A stack of aluminium vapour nozzles stands on the boiler floor of a vacuum pump. This rod runs up its middle and holds it down. Heights are from the floor.

- Floor: a blind M8 hole, threaded 10 mm deep and drilled to 12. An M8 lock nut, 6.8 mm high, sits on the floor.
- Stack: its top is at 1,064 mm, with an 8.5 mm hole for the rod. It is lowered over the rod.
- Spring: it stands on the stack, 21 mm long when free. An M8 flange nut, 8 mm high, presses it to 16 mm, where it pushes with 40 N and has 5.2 mm left.
- Coupling: it screws on above that nut, from 1,088 mm, and takes up to 11 mm of M8 thread. Its own 2 mm cross hole, 12.5 mm up from its lower end, vents the space above the rod. A loose cap of about 2 kg rests on it.

The stack heats by about 200 K. Everything stands in silicone oil and its vapour, below a chamber at 1e-6 mbar, and pockets of trapped air would leak for hours. Yearly need: 150.

I use plain 8 mm stainless bar, cut to 1,104 mm and threaded M8 at both ends. It enters the floor by 8 mm and the coupling by 8 mm, short of the end of both threads.

The spring loads it lightly: at the drilled end, 40 N on 36.6 − 4.9 = 31.7 mm² is 1.3 MPa. The spring's pull is also more than the cap's 20 N or so of weight, so the slender rod stays in tension up to the flange nut.

Each thread is 20 mm long. At the top that reaches 4 mm below the flange nut's final place, and the nut can start while the spring is still free. Stainless grows less than the aluminium stack, by about 6e-6 × 1,064 × 200 = 1.3 mm, which the spring's spare 5.2 mm takes.

Air would be trapped under the rod in its blind hole. A 2.5 mm hole up the lower end meets a 2 mm cross hole 14.5 mm above the floor, clear of the lock nut and the thread, and lets it out.

CAD program (CadQuery, mm):

```python
"""Centre rod, drawn upright from its lower end at z = 0, which is 8 mm below the boiler floor.

FLOOR_Z, CAP_Z, COUPLING_Z and the height in NOZZLE_1 are counted from the pump's base, 82 mm below the boiler floor.
"""

import cadquery as cq

FLOOR_Z = 82
NOZZLE_1 = (45, 1140)
JET_T = 2
JET_GAP = 4
ROD_D = 8
ROD_IN = 8
VENT_D, VENT_L, CROSS_VENT_D, ROD_VENT = 2.5, 25, 2, 22.5  # a hole up the lower end and a cross hole, which let the air out from under the rod
SPRING_L = 16
COUPLING_NUT_H = 8
COUPLING_ON = 8
CAP_Z = NOZZLE_1[1] + JET_GAP
COUPLING_Z = CAP_Z + JET_T + SPRING_L + COUPLING_NUT_H
ROD_L = COUPLING_Z - FLOOR_Z + ROD_IN + COUPLING_ON


def turned(*outline):
    """A solid of revolution about z from its corners (r, z)."""
    return cq.Workplane("XZ").polyline(outline).close().revolve(360, (0, 0, 0), (0, 1, 0))


def rod(d, length):
    return cq.Workplane("XY").circle(d / 2).extrude(length).faces("<Z or >Z").edges().chamfer(0.1 * d)


vent = turned((0, 0), (VENT_D / 2, 0), (VENT_D / 2, VENT_L - 0.3 * VENT_D), (0, VENT_L))
cross_vent = (
    cq.Workplane("XZ", origin=(0, 0, ROD_VENT))
    .circle(CROSS_VENT_D / 2)
    .extrude(ROD_D, both=True)
)

result = rod(ROD_D, ROD_L).cut(vent).cut(cross_vent)
```
